A driverless truck charges at 48 V by pressing two copper strips against a dock. This part carries the strips and insulates them from the steel plate behind. Take the point midway between the strips, on the plate's front face, as datum. The strips are 152 × 22 × 4.8 mm with 3.5 mm corner radii, centred 20 mm above and below it, each with two M5 screws at 21 mm either side. The plate has M4 threads at datum height, 25 mm either side. It is cut away behind each strip, 140 mm wide, leaving a bar 18 mm high between the openings; the upper opening runs on upward past the part. A scanner's beam passes above, so nothing may rise more than 36 mm over the datum. Docking pushes with up to 2.1 kN, shared by the strips. Indoor use; 300 a year.

The part must insulate, hold two strips in place and take a push where the steel behind is missing. Acetal does all three and mills cleanly, so a flat 165 × 72 × 9 mm blank is pocketed and drilled.

The pockets are 2 mm deep and 0.4 mm larger than the strips. They locate the copper while leaving 2.8 mm of it proud for the dock. Their 3.5 mm corners suit a 7 mm cutter or smaller. Between them stand 17.6 mm of plastic, which also takes the two M4 screws.

The upper strip is the worst case, because its load lies 11 mm above the steel bar's edge. Half the push gives 1050 × 11 = 11 600 N mm. The 7 mm floor, 140 mm wide less two 5.5 mm holes, has a section modulus of 1050 mm³, so the stress is 11 MPa, low for acetal.

The top edge ends 34 mm above the datum, under the beam.

The part in build123d (millimetres):

```python
"""Charging block.

Its back lies on z = 0, against the plate, and y points up. The origin is the middle of the back,
2 mm below the datum. The names in _Z are heights above the floor, where the datum is at 164.
"""

from build123d import *

SIDES = (-1, 1)  # left, right
CLEAR = {3: 3.4, 4: 4.5, 5: 5.5, 6: 6.6, 8: 9, 10: 11}  # ISO 273 medium
PAD_W, PAD_H, PAD_T, PAD_Z = 165, 72, 9, 162
STRIP_W, STRIP_H, STRIP_R, STRIP_SINK = 152, 22, 3.5, 2
STRIP_Z, STRIP_SCREW_X, PAD_SCREW_X = (144, 184), 21, 25
PAD_SCREW_Z = sum(STRIP_Z) / 2

with BuildPart() as pad:
    with BuildSketch():
        RectangleRounded(PAD_W, PAD_H, 3)
    extrude(amount=PAD_T)
    with BuildSketch(Plane.XY.offset(PAD_T)):
        with Locations(*[(0, z - PAD_Z) for z in STRIP_Z]):
            RectangleRounded(STRIP_W + 0.4, STRIP_H + 0.4, STRIP_R)
    extrude(amount=-STRIP_SINK, mode=Mode.SUBTRACT)
    with Locations(*[(s * STRIP_SCREW_X, z - PAD_Z) for s in SIDES for z in STRIP_Z]):
        Hole(CLEAR[5] / 2)
    with Locations(*[(s * PAD_SCREW_X, PAD_SCREW_Z - PAD_Z) for s in SIDES]):
        Hole(CLEAR[4] / 2)

result = pad.part
```
